An air nipper hangs from a turning shaft and cuts leads at an angle that the operator sets by hand. When the angle changes, the cutting point must not move. Design the piece between shaft clamp and nipper; 200 a year.

Datum: the cutting point; x back along the nipper's heading, z up, y sideways. The clamp offers a flat face at y 27, from x -16 to 10 and z 70 to 127. It has M4 threads at (-9, 81) and (4, 81), and 3 mm dowels, 4 proud, at (-12.5, 73) and (6.5, 89).

The nipper's carrier has a groove 1.5 deep, from y 27 outward, between radii 68.9 and 93.1 about the cutting point. Its two M4 threads lie at radius 81, 6 degrees below and 10 above the nipper's axis. The carrier reaches from 20 mm below that axis to 27 above it. A filter block, also carried by the nipper, passes over the guide at y 36. Angles from 22 to 43 degrees are wanted. A crash puts 100 N sideways on the cutting point.

If the nipper must swing about its own cutting point, the guide has to be an arc centred there. A band from radius 69 to 93 would leave 0.1 mm in the carrier's groove at each flank. That is too much: the groove holds only about 17 degrees of arc to either side of the nipper's axis, so with the screws loose the cutting point could shift by 0.1 / sin 17° = 0.34 mm either way. With the nipper at 22 degrees it would be worse: the band's foot ends 11 degrees below the nipper's axis, which would allow 0.2 / (sin 11° + sin 17°) = 0.41 mm. The band therefore runs from radius 68.93 to 93.07; the 0.03 mm left at each flank allows 0.1 mm either way, and 0.12 mm at 22 degrees. So small a gap needs close widths: the band's 24.14 mm is held to ±0.02 mm, and the carrier's designer is asked to hold the groove's 24.2 mm to the same. At worst 0.05 mm is then left at each flank, which allows 0.17 mm, and 0.21 mm at 22 degrees. The point can still move by that much, so the first cut after each change of angle must be checked.

One 4.5 mm slot at radius 81 takes both locking screws. Its centres run from 13 to 58 degrees; with the screws at -6 and +10 degrees, the nipper can stand anywhere from 19 to 48.

The band is 8 mm thick. The crash twists it with 100 x 81 = 8,100 N mm. Two strips 9.82 mm wide beside the slot share that, at about 30 MPa in shear, which is low for 6061-T6.

It is milled from plate. The upper end lies on the clamp's face, with M4 heads sunk 4.2 mm, so that the filter block passes 1 mm clear. The dowels' seats are blind and come from the face that lies on the clamp: one hole, and one slot that points at it, so the arc's centre falls on the cutting point each time it is refitted.

The part in build123d (millimetres):

```python
"""Tilt arc."""

from functools import cache
from build123d import *

BACK = (0, 1, 0)
FRONT = (0, -1, 0)
HANGING = (Align.CENTER, Align.CENTER, Align.MAX)
CUT = Mode.SUBTRACT
CLEAR = {3: 3.4, 4: 4.5, 5: 5.5, 6: 6.6, 8: 9}  # ISO 273, medium
SINK = {3: 6.2, 4: 8, 5: 9.5, 6: 11, 8: 14}  # counterbores for ISO 4762 heads
DRILL_POINT = 0.3  # height of a 118 degree point, times the diameter
SLIP = 0.02
SMALL_DOWEL = 3
SMALL_PROUD = 4
DOWEL_FLOOR, DOWEL_SLOT = 0.5, 2  # room under a dowel's end; play of the second dowel along its slot
CLAMP_LEG_X = (-16, 10)
ARC_R, ARC_W, ARC_F, ARC_T, ARC_FOOT, ARC_SLOT = 81, 24.14, 27, 8, 11.5, (13, 58)  # the width, held to 0.02 either way, leaves 0.03 at each flank of the carrier's groove
ARC_SCREWS = [(-9, 81), (4, 81)]
ARC_SINK = 4.2
ARC_DOWELS = [(-12.5, 73), (6.5, 89)]  # x, z; they put the cutting point on the turning shaft's axis


def on(face, *points):
    """Places on a face that looks the given way."""
    return [Location(Plane(point, z_dir=face)) for point in points]


def sunk(places, depth):
    return [at * Pos(0, 0, -depth) for at in places]


def across_y(y):
    """The x-z sketch plane at y; it extrudes toward -y."""
    return Plane.XZ.offset(-y)


def drilled(places, d, depth):
    with Locations(*places):
        Cylinder(d / 2, depth, align=HANGING, mode=CUT)


def reamed_blind(places, d, depth, spare=1):
    """A dowel's hole, with the drill a little deeper than the reamer."""
    core = round(d) - 0.2
    drilled(places, d, depth)
    drilled(places, core, depth + spare)
    with Locations(*sunk(places, depth + spare)):
        Cone(0, core / 2, core * DRILL_POINT, align=HANGING, mode=CUT)


def dowel_seats(places, d, depth, blind=False):
    """For a pair of dowels: a reamed hole at the first place, and at the second a slot that points at it."""
    hole, slot = places
    (reamed_blind if blind else drilled)([hole], d + SLIP, depth)
    with BuildSketch() as shape:
        SlotCenterToCenter(DOWEL_SLOT, d + 2 * SLIP)
    extrude(Plane(slot.position, hole.position - slot.position, Plane(slot).z_dir) * shape.sketch, amount=-depth, mode=CUT)


def counterbored(places, thread, sink, depth):
    drilled(places, SINK[thread], sink)
    drilled(places, CLEAR[thread], depth)


@cache
def make_tilt_arc():
    """Its centre is the cutting point, so that tilting the nipper doesn't move the cut."""
    with BuildPart() as arc:
        with BuildSketch(across_y(ARC_F + ARC_T)) as face:
            Circle(ARC_R + ARC_W / 2)
            Circle(ARC_R - ARC_W / 2, mode=CUT)
            with Locations((CLAMP_LEG_X[0], ARC_FOOT)):
                Rectangle(2 * ARC_R, 2 * ARC_R, align=Align.MIN, mode=Mode.INTERSECT)
            fillet(face.vertices(), 2)
        extrude(amount=ARC_T)
        with BuildSketch(across_y(ARC_F + ARC_T)):
            with BuildLine(mode=Mode.PRIVATE) as track:
                CenterArc((0, 0), ARC_R, ARC_SLOT[0], ARC_SLOT[1] - ARC_SLOT[0])
            SlotArc(track.edge(), CLEAR[4])
        extrude(amount=ARC_T, mode=CUT)
        counterbored(on(BACK, *[(x, ARC_F + ARC_T, z) for x, z in ARC_SCREWS]), 4, ARC_SINK, ARC_T)
        dowel_seats(on(FRONT, *[(x, ARC_F, z) for x, z in ARC_DOWELS]), SMALL_DOWEL, SMALL_PROUD + DOWEL_FLOOR, blind=True)
    return arc.part


result = make_tilt_arc()
```
